- Roof of a drone's pod behind the wing; it fairs the wing into a slim tail cone.
- Datum: y aft from the wing's leading edge, z from the ground, x from the centre plane.
- Sits on the lower shell's rim, which runs from y 341, z 344 to y 648, z 294. Half widths there: 124 at y 341, 86 at y 480, 61 at y 570.
- At the front it rises out of the wing's upper surface through a rounded notch, 248 wide, whose foremost point is at y 271, z 360. The wing is lifted off for service.
- A removable cover, 150 long, gives access from y 400.
- Nylon ledges with foam seals, bonded under the deck, carry the cover and close the gap to the wing. Nylon strips, bonded inside the rim, lap the seam with the lower shell.
- A satellite antenna stands on the centre line at y 574; its socket needs a 14 hole.
- A motor ring is bonded inside from y 612 to 648.
- Air at up to 100 km/h, handling, sun and showers. 150 a year.

The deck carries little besides air load, handling and a light antenna, so shape decides the process. It is vacuum-formed in ABS with a 1.3 mm wall, and painted white, since bare ABS turns brittle in the sun. Its sides lean in by 5 in 100 toward the crown, so it lifts off the mould.

The surface starts at the wing's notch with a crown near z 362, stays almost level as far as the cover, and then falls to the tail cone. The width follows the lower shell's rim, so the flanks run on without a step.

The front edge is routed 1.6 mm short of the wing's notch, so the wing comes off without rubbing. The cover's opening is 0.8 mm larger than the cover on every side. The 14 mm antenna hole is cut on the centre line. All these edges are cut after forming, because a formed edge is neither thin enough nor exact enough for a visible seam.

The part in FreeCAD (millimetres):

```python
"""Rear deck. The finished part's origin lies on the centre plane at the brief's y 341, z 344; its y runs aft along the rim, which falls by 9.2 degrees, and its z stands square to the rim."""

import math
import FreeCAD as App
import Part
from FreeCAD import Vector

DECK_WALL = 1.3
SEAM = 0.8  # gap round hatches and covers
DRAFT = 0.05  # lean of formed walls
HULL_END = 648
BELLY_Z = 172
REAR_CHINE = (341, 344, -9.2)  # y and z of a point, and the rise in degrees
HULL_ROWS = [  # y, half width, half width of the flat belly, keel, top of the bilge, fullness
    (-494, 8, 0, 230, 236, 2), (-488, 18, 0, 223, 237, 2), (-478, 29, 0, 216, 239, 2), (-453, 50, 0, 202, 244, 2),
    (-415, 75, 0, 189, 252, 2.1), (-368, 97, 0, 180, 262, 2.3), (-311, 113, 10, 174, 272, 2.6),
    (-244, 123, 30, BELLY_Z, 280, 2.9), (-171, 129, 50, BELLY_Z, 288, 3.1), (-100, 132, 62, BELLY_Z, 292, 3.2),
    (0, 133, 64, BELLY_Z, 295, 3.2), (260, 133, 64, BELLY_Z, 295, 3.2), (341, 124, 61, BELLY_Z, 295, 3.1),
    (395, 110, 54, BELLY_Z, 294, 3), (480, 86, 18, 193, 293, 2.7), (570, 61, 0, 227, 292, 2.3), (670, 32, 0, 263, 290, 2)]
REAR_DECK_ROWS = [(255, 362, 2.6, 1), (300, 363, 2.6, 1), (341, 365, 2.5, 1.1), (400, 363, 2.4, 1.2), (480, 356, 2.3, 1.4), (570, 343, 2.2, 1.6), (670, 324, 2, 1.9)]
COVER_PLANE, COVER_LENGTH = (400, 347, -5.3), 150
REAR_GNSS_Y = 574
ANTENNA_HOLE = 14
REAR_NOTCH = (124, 71)


def across(v):
    return Vector(-v.x, v.y, v.z)


def sloped(y, z, angle):
    return App.Placement(Vector(0, y, z), App.Rotation(Vector(1, 0, 0), angle))


def level_of(y0, z0, angle):
    return lambda y: z0 + (y - y0) * math.tan(math.radians(angle))


def steps(a, b, count):
    return [a + (b - a) * k / count for k in range(count + 1)]


def prism(face, z0=-200, z1=600):
    return face.translated(Vector(0, 0, z0)).extrude(Vector(0, 0, z1 - z0))


def spline(points):
    curve = Part.BSplineCurve()
    curve.interpolate(Points=points, Parameters=[float(k) for k in range(len(points))])
    return curve.toShape()


def ring(*runs):
    """A closed wire through runs of points: each run is a spline, and straight lines join them."""
    edges = []
    for run, following in zip(runs, runs[1:] + runs[:1]):
        if len(run) > 1:
            edges.append(spline(run))
        if (run[-1] - following[0]).Length > 1e-6:
            edges.append(Part.LineSegment(run[-1], following[0]).toShape())
    return Part.Wire(edges)


def patch(*runs):
    return Part.Face(ring(*runs))


def row_at(rows, y):
    """The row at y, on curves that pass through the given rows and never overshoot them."""
    k = min(max(sum(r[0] <= y for r in rows) - 1, 0), len(rows) - 2)

    def slope(j, i):
        p, q = ((rows[n + 1][i] - rows[n][i]) / (rows[n + 1][0] - rows[n][0]) for n in (max(j - 1, 0), min(j, len(rows) - 2)))
        return 2 * p * q / (p + q) if p * q > 0 else 0

    a, b = rows[k], rows[k + 1]
    h = b[0] - a[0]
    t = (y - a[0]) / h
    return [(1 + 2 * t) * (1 - t) ** 2 * a[i] + t * (1 - t) ** 2 * h * slope(k, i) + t * t * (3 - 2 * t) * b[i] + t * t * (t - 1) * h * slope(k + 1, i) for i in range(1, len(a))]


def pick(points, index):
    k = min(int(index), len(points) - 2)
    return points[k] + (points[k + 1] - points[k]) * (index - k)


def crossing(values, level):
    """Where rising values last pass that level, as an index with its fraction."""
    k = max(i for i in range(len(values) - 1) if values[i] <= level < values[i + 1])
    return k + (level - values[k]) / (values[k + 1] - values[k])


def evenly(points, count):
    run = [0]
    for a, b in zip(points, points[1:]):
        run.append(run[-1] + abs(b - a))
    return [pick(points, crossing(run, s)) for s in steps(0, run[-1], count)[:-1]] + [points[-1]]


def quarter(half, high, across_power, up_power):
    """A quarter section from its widest line to its middle, as x + i height. Powers of 2 give an ellipse, higher ones a fuller corner."""
    points = [complex(half * math.cos(t) ** (2 / across_power), high * math.sin(t) ** (2 / up_power)) for t in steps(0, math.pi / 2, 400)[:-1]]
    return evenly([*points, complex(0, high)], 120)


def leaning(points, foot):
    """The quarter with its draft, standing on foot, and run on past its rim."""
    points = [complex(p.real - DRAFT * p.imag * p.real / points[0].real, p.imag + foot) for p in points]
    return [points[0] + (points[0] - points[1]) / abs(points[0] - points[1]) * 40, *points]


class Fairing:
    """A surface along y, the same left and right, which arches up (way 1) or down (way -1) from a rim."""

    def __init__(self, section, way, rim):
        self.section, self.way, self.rim = section, way, rim

    def half(self, y, depth):
        here, before, behind = (self.section(y + d) for d in (0, -0.25, 0.25))
        ends = [here[0], *here, -here[-2].conjugate()]
        inward = [1j * (b - a) / abs(b - a) for a, b in zip(ends, ends[2:])]
        rates = [2 * ((b - a) * n.conjugate()).real for a, b, n in zip(before, behind, inward)]
        rates[0] = rates[1]
        return [p + n * depth * math.hypot(1, rate) for p, n, rate in zip(here, inward, rates)]

    def arch(self, y, depth=0, count=16):
        """Points across at y, that deep under the surface, from the rim on the left to the rim on the right."""
        points = self.half(y, depth)
        start = crossing([p.imag for p in points], self.way * self.rim(y))
        left = [Vector(p.real, y, self.way * p.imag) for p in evenly([pick(points, start), *points[int(start) + 1:]], count)]
        return left + [across(p) for p in left[-2::-1]]

    def point(self, y, x=None, z=None):
        points = self.section(y)
        index = crossing([p.imag for p in points], self.way * z) if x is None else crossing([-p.real for p in points], -max(abs(x), 1e-3))
        p = pick(points, index)
        return Vector(p.real if x is None else x, y, self.way * p.imag)

    def shell(self, ys, outer, inner):
        return Part.makeLoft([ring(self.arch(y, outer), self.arch(y, inner)[::-1]) for y in ys], True, False, False, 8)


rear_chine = level_of(*REAR_CHINE)


def deck_section(rows, rim):
    def section(y):
        crown, across_power, up_power = row_at(rows, y)
        return leaning(quarter(row_at(HULL_ROWS, y)[0], crown - rim(y), across_power, up_power), rim(y))
    return section


REAR_DECK = Fairing(deck_section(REAR_DECK_ROWS, rear_chine), 1, rear_chine)
REAR_DECK_YS = [260, 268, *steps(280, 668, 23)]
REAR_FRAME = sloped(*REAR_CHINE)


def seen_in(frame, points):
    inverse = frame.inverse()
    return [Vector(p.x, p.y, 0) for p in (inverse.multVec(q) for q in points)]


def hatch_outline(deck, frame, plane, front, rear, margin):
    """A hatch's edge on its deck, seen square to the deck's rim: from front to rear along the hatch's own plane, and wider by margin."""
    hatch, level = sloped(*plane), level_of(*plane)
    to_hatch = hatch.inverse()

    def end(along):
        y = hatch.multVec(Vector(0, along, 0)).y
        half, points = deck.point(y, z=level(y)).x + margin, []
        for x in steps(half, 0, 4):
            for _ in range(4):
                point = deck.point(y, x)
                y += along - to_hatch.multVec(point).y
            points.append(point)
        return points + [across(p) for p in points[-2::-1]]

    first, last = end(front), end(rear)
    side = [first[0], *(deck.point(y, deck.point(y, z=level(y)).x + margin) for y in steps(first[0].y, last[0].y, 12)[1:-1]), last[0]]
    return patch(*(seen_in(frame, run) for run in (side, last, [across(p) for p in side[::-1]], first[::-1])))


def antenna_hole(deck, frame, y):
    centre = seen_in(frame, [deck.point(y, 0)])[0]
    return Part.Face(Part.Wire(Part.Circle(centre, Vector(0, 0, 1), ANTENNA_HOLE / 2).toShape()))


DECK_END = (HULL_END - REAR_CHINE[0]) / math.cos(math.radians(REAR_CHINE[2]))


def rear_notch(margin):
    """The curve on which the rear deck rises out of the wing."""
    left = [(p.real, REAR_CHINE[0] + 1 - p.imag) for p in evenly(quarter(REAR_NOTCH[0] + margin, REAR_NOTCH[1] + margin, 2.5, 2.5), 10)]
    return left + [(-x, y) for x, y in left[-2::-1]]


def rear_deck_cuts():
    edge = seen_in(REAR_FRAME, [REAR_DECK.point(y, x) for x, y in rear_notch(-2 * SEAM)])
    y, far = edge[0].y, -100
    return [hatch_outline(REAR_DECK, REAR_FRAME, COVER_PLANE, -SEAM, COVER_LENGTH + SEAM, SEAM),
            patch([Vector(150, far, 0)], [Vector(150, y, 0)], edge, [Vector(-150, y, 0)], [Vector(-150, far, 0)]),
            antenna_hole(REAR_DECK, REAR_FRAME, REAR_GNSS_Y)]


part = REAR_DECK.shell(REAR_DECK_YS, 0, DECK_WALL)
part.Placement = REAR_FRAME.inverse()
part = part.cut(Part.makeBox(600, 200, 800, Vector(-300, DECK_END, -400)))
for face in rear_deck_cuts():
    part = part.cut(prism(face))

result = part
Part.show(result)
```
